Three wires come down out of a moving hose into a heater head: two carry up to 250 V to the heater, one is earth. Each is 4.5 mm over its sheath. A tug on the hose must never reach their terminals. An insulating block, 58 wide, 10 thick and 36 high, already hangs beside them, with a flat upright face for the wires to lie on. Your part presses them against that face, side by side at a pitch of 5.5, and should be removable from the block's other side with one tool. For its screws the block has two 4.5 holes through its thickness, 14 either side of the middle and 6 above its foot. Allow 100 °C, and assume that a sheath may one day be cut through. 300 a year.

A damaged sheath must not make the clamp live, so metal is out, and a common thermoplastic would creep at 100 °C and lose its grip. Phenolic laminate does neither. I saw a bar of 38 × 10 × 12 and mill one channel across it.

The channel is 16.5 wide, which is three pitches, and 4.1 deep. The wires are 4.5, so when the bar meets the block each is squeezed by 0.4. The grip is set by the depth and not by how hard someone tightens. Two M4 threads, 28 apart, go right through the 10 mm thickness, and leave 3.7 mm of wall beside the channel. The screws come through the block from its other side.

The model, in CadQuery:

```python
"""Clamp bar. Its channel is shallower than the three wires are thick. y = 0 is the block's face, and z = 0 the block's top."""

import cadquery as cq

CLAMP_SIZE = (58, 10, 36)
CLAMP_SCREWS = (23, 14)
BAR_SIZE = (38, 10, 12)
WIRE_D = 4.5
WIRE_PITCH = 5.5
WIRE_GRIP = 0.4
SIDES = (-1, 1)

WIRE_Z = BAR_SIZE[2] / 2 - CLAMP_SIZE[2]
BAR_SCREWS = [(s * CLAMP_SCREWS[1], 0) for s in SIDES]

wide, thick, high = BAR_SIZE
face = cq.Workplane("XZ", origin=(0, 0, WIRE_Z))
channel = face.rect(3 * WIRE_PITCH, 2 * high).extrude(WIRE_D - WIRE_GRIP)
screw_holes = face.pushPoints(BAR_SCREWS).circle(4 / 2).extrude(thick)
bar = face.rect(wide, high).extrude(thick).cut(channel).cut(screw_holes)

result = bar
```
